- Job: keep a swivelling spout in its faucet body and hold a slit plastic bearing ring shut.
- Datum: the body's shoulder, Ø26, z = 0, upward on the spout axis.
- Body thread: M24 × 1 male, ending at z = 13.
- Bearing ring: flange Ø22.4 on the body's end, z = 13 to 14.5; sleeve Ø20.4 above it to z = 18. The ring must turn freely.
- The nut goes on over the spout's Ø18.6 foot before the ring is fitted.
- Above z = 18.5 the spout narrows to Ø17.5.
- A 17 mm riser pipe stands 34 mm from the spout axis; a wrench must still reach the nut.
- Loads: 1,150 N sideways through the sleeve; 980 N upward at proof pressure.
- Visible, detergent splash, no contact with drinking water.
- 8,000 a year.

Turned brass C360 is enough here, because the nut stays outside the water seals. It is chromed to stand the detergent.

The nut screws down to the body's shoulder, so its height sets the bearing play, not the fitter's hand. The inner step is at 14.65 mm, 0.15 mm above the ring's flange. Its hole is 20.6 mm: 0.1 mm clear all round the sleeve, wide enough for the spout's foot and too small for the flange.

The lip is 3.35 mm thick and serves as the outer bearing face. At proof, 980 N on the 61 mm² of flange under it gives 16 MPa.

The thread stops 2 mm short of the step for tool run-out. The upper part is Ø28.5 with two flats 27 mm apart, which leaves about 11 mm to the riser pipe. The lower 7 mm is a slimmer skirt of Ø26.5, about the size of the body's shoulder.

The part in FreeCAD (millimetres):

```python
"""Swivel nut."""

import FreeCAD as App
import Part
from FreeCAD import Vector

EDGE = 0.3
LEAD = 0.8
BOSS_Z = 22
SWIVEL_THREAD = 24
BOSS_TOP = 35
NUT_D, NUT_H, NUT_AF, NUT_HOLE, SKIRT_D, SKIRT_H = 28.5, 18, 27, 20.6, 26.5, 7
RING_T = 1.5
RING_FLOAT = 0.15
NUT_LIP = BOSS_TOP + RING_T + RING_FLOAT - BOSS_Z


def turned(outside, inside):
    """A revolve about z between two rising profiles of (diameter, z)."""
    corners = outside + inside[::-1]
    points = [Vector(d / 2, 0, z) for d, z in corners]
    profile = Part.Face(Part.makePolygon(points + points[:1]))
    return profile.revolve(Vector(0, 0, 0), Vector(0, 0, 1), 360)


NUT_OUT = [(SKIRT_D - 2 * EDGE, 0), (SKIRT_D, EDGE), (SKIRT_D, SKIRT_H), (NUT_D, SKIRT_H + 1), (NUT_D, NUT_H - LEAD), (NUT_D - 2 * LEAD, NUT_H)]
NUT_IN = [(SWIVEL_THREAD, 0), (SWIVEL_THREAD, NUT_LIP), (NUT_HOLE, NUT_LIP), (NUT_HOLE, NUT_H)]

flats = Part.makeBox(2 * NUT_D, NUT_AF, 2 * NUT_H, Vector(-NUT_D, -NUT_AF / 2, -NUT_H / 2))
nut = turned(NUT_OUT, NUT_IN).common(flats)

result = nut
Part.show(result)
```
